Behind the piston of an air gripper, the cylinder must be closed round a moving tube. Datum: the plane where the piston stops, depths rearward, sizes in mm.
- Cylinder: seat 33 across, opening to 35 at depth 4.9.
- A 35 mm bore circlip has its front face at 6.7.
- Air enters by a 1.5 mm hole in the side, centred on the datum plane.
- The piston lands with a 21 mm boss.
- The tube is 7.94 across and ends at depth 10.8, its last 1.1 tapered. It slides 5.3 forward from there and needs a bearing here, without being forced off its own line.
- Seals: O-ring 30 x 1.5 outside, U-cup 8 x 11 x 2 on the tube.
- Air at 6 bar pushes rearward with 483 N.
- Room behind the circlip: 16 across, to depth 12.
- 1,000 a year.

The tube is already located at its other end, so a tightly fitted cap would fight it. I let the cap float: 32.85 mm in a 33 mm seat, carried on its O-ring and centred by the tube. It is turned from 6061 with both seal grooves and the bore in one chucking, and hard anodised for wear.

A rim 1.5 mm thick sits between the cylinder's shoulder and the circlip with 0.3 mm of end play, and air pressure holds it back against the ring. Shear at the rim's root is 483 / (π x 32.85 x 1.5) = 3 MPa.

The front has a boss 21 mm across and 1 mm high. It takes the piston's landing and keeps the rest of the face clear of the air hole. At the back a 14 mm hub passes through the circlip and adds 2 mm, so the bore is 8.7 mm long in all and still has bearing length beside the seal: 6 mm with the tube back. With the tube fully forward, its end stops short of the hub and only 1.7 mm bears, 1.2 ahead of the seal's groove and 0.5 behind it.

The part in CadQuery (millimetres):

```python
"""Cap. Origin: the front face, on the datum plane; z points forward, so what lies behind has negative z; the sizes named _Z are depths, counted rearward."""

import cadquery as cq

FLOAT = 0.15  # play in the cylinder, taken off the cap, which floats on its gasket and centres on the tube; anodising takes up 0.05 of it
BREAK = 0.3  # small lead-in chamfer
EDGE = 0.2  # broken edge
GLAND_W = {1: 1.3, 1.5: 2}  # groove width by O-ring cord
SQUEEZE = 0.2  # of the O-rings, which all stand still
PACKING_PLAY = 0.4
GUIDE_D = 62
CAP_D = 33  # the cap's seat, which the piston's seal passes without touching
RING_BORE = 35  # takes the circlip and clears the cap's gasket
PISTON_BOSS = 21
TAIL_D = 8
CAP_L, CAP_BOSS_L, CAP_HUB, CAP_HUB_L = 6.7, 1, 14, 2
RIM_T = 1.5  # the rim, between shoulder and circlip
CAP_GASKET, CAP_GASKET_Z = (30, 1.5), 2
TAIL_SEAL, TAIL_SEAL_Z = (8, 11, 2), 1.5


def half_section(*outline):
    """The half section of a turned piece from its corners, as (diameter, z)."""
    return cq.Workplane("XZ").polyline([(d / 2, z) for d, z in outline]).close()


def gland(sealed, ring, z, inside=False):
    """An O-ring's groove as (root diameter, front, width); sealed is the diameter that the ring bears on."""
    room = ring[1] * (1 - SQUEEZE)
    return round(sealed + (2 * room if inside else -2 * room), 1), z, GLAND_W[ring[1]]


def packing_gland(packing, z, inside=False):
    """A packing's groove as (root diameter, front, width)."""
    bore, outside, width = packing
    return outside if inside else bore, z, width + PACKING_PLAY


def inner_groove(d, z, width):
    return cq.Workplane("XY", origin=(0, 0, -z)).circle(d / 2).extrude(-width)


def outer_groove(d, z, width):
    return cq.Workplane("XY", origin=(0, 0, -z)).circle(GUIDE_D / 2).circle(d / 2).extrude(-width)


CAP_GLAND = gland(CAP_D, CAP_GASKET, CAP_GASKET_Z)
TAIL_GLAND = packing_gland(TAIL_SEAL, TAIL_SEAL_Z, inside=True)

d, rim, step, end = CAP_D - FLOAT, RING_BORE - FLOAT, CAP_L - RIM_T, CAP_L + CAP_HUB_L
cap = (
    half_section(
        (TAIL_D + 2 * BREAK, 0), (PISTON_BOSS, 0), (PISTON_BOSS, -CAP_BOSS_L), (d - 2 * BREAK, -CAP_BOSS_L), (d, -CAP_BOSS_L - BREAK),
        (d, -step), (rim - 2 * EDGE, -step), (rim, -step - EDGE), (rim, -CAP_L), (CAP_HUB, -CAP_L), (CAP_HUB, -end),
        (TAIL_D, -end), (TAIL_D, -BREAK))
    .revolve(360, (0, 0, 0), (0, 1, 0))
    .cut(outer_groove(*CAP_GLAND))
    .cut(inner_groove(*TAIL_GLAND))
)

result = cap
```
